The hinge of a pipe cutter joins a forked iron yoke to a frame leg. Design its pivot.

- Fork: 31.0 mm over its two cheeks, with a 20.00 mm slot between them. Each cheek is 5.5 mm thick and has a 10.00 mm hole.
- Leg in the slot: 19.86 mm thick, 10.00 mm hole. It turns 142 degrees each time the tool is opened.
- Load across the pivot: 4 kN.
- The pivot must turn with the fork, so that wear stays in the leg's greased hole.
- Tightening must never squeeze the fork onto the leg, whatever the fitter does with his spanner.
- A standard M8 locknut, at most 9.2 mm high, secures it.
- Total demand is 2,000 a year, for wet and muddy sites.

An ordinary bolt would pinch the fork as soon as someone leaned on the nut. So this one has a shoulder 31.3 mm long, 0.3 mm more than the fork is wide. The nut stops on the shoulder, and no thread lies in a bearing.

The shoulder is 9.97 mm in diameter and runs in the leg with 0.03 mm of play. For 5 mm under the head it grows to 10.04 mm and is driven into the front cheek, which makes the bolt turn with the fork.

With the cheeks' centres 25.5 mm apart, bending is 4,000 x (25.5 / 4 - 19.86 / 8) = 15.6 N m, about 160 MPa. Tempered 42CrMo4 carries that easily.

It is turned from 13 mm hexagon bar, so the head needs no milling, and blackened. The thread starts after a 2 mm relief, 6.2 mm in diameter, and ends 45 mm under the head, which leaves at least 4.5 mm past the nut. A slight taper on the shoulder's end helps it through the holes.

The part in CadQuery (millimetres):

```python
"""Hinge bolt."""

import math

import cadquery as cq

PIN_D = 10  # holes in the cheeks and the leg
BOLT_HALF = 15.5
BOLT_D = 8
BOLT_L = 45
BOLT_AF = 13
BOLT_HEAD = 5.3
BOLT_SHOULDER_D, BOLT_SHOULDER_L = PIN_D - 0.03, 2 * BOLT_HALF + 0.3
BOLT_LAND_D, BOLT_LAND_L = PIN_D + 0.04, 5  # driven into the front cheek, so that the bolt turns with the yoke
BOLT_RELIEF_D, BOLT_RELIEF_W, BOLT_LEAD = 6.2, 2, 0.25


def hexagon(height, rims):
    """Chamfered on the upper rim (1) or on both (2)."""
    head = cq.Workplane("XY").circle(7.6).extrude(height)
    head = head.edges(">Z" if rims == 1 else "%CIRCLE").chamfer(1)
    prism = cq.Workplane("XY").polygon(6, BOLT_AF / math.cos(math.pi / 6)).extrude(height)
    return head.intersect(prism)


shoulder, neck = -BOLT_SHOULDER_L, -BOLT_SHOULDER_L - BOLT_RELIEF_W
bolt = (
    cq.Workplane("XZ")
    .polyline([
        (0, 0), (0, -BOLT_L), (BOLT_D / 2 - 1, -BOLT_L), (BOLT_D / 2, -BOLT_L + 1),
        (BOLT_D / 2, neck), (BOLT_RELIEF_D / 2, neck), (BOLT_RELIEF_D / 2, shoulder),
        (BOLT_SHOULDER_D / 2 - BOLT_LEAD, shoulder), (BOLT_SHOULDER_D / 2, shoulder + 1),
        (BOLT_SHOULDER_D / 2, -BOLT_LAND_L - 0.5),
        (BOLT_LAND_D / 2, -BOLT_LAND_L), (BOLT_LAND_D / 2, 0),
    ])
    .close()
    .revolve(360, (0, 0, 0), (0, 1, 0))
    .union(hexagon(BOLT_HEAD, 1))
)

result = bolt
```
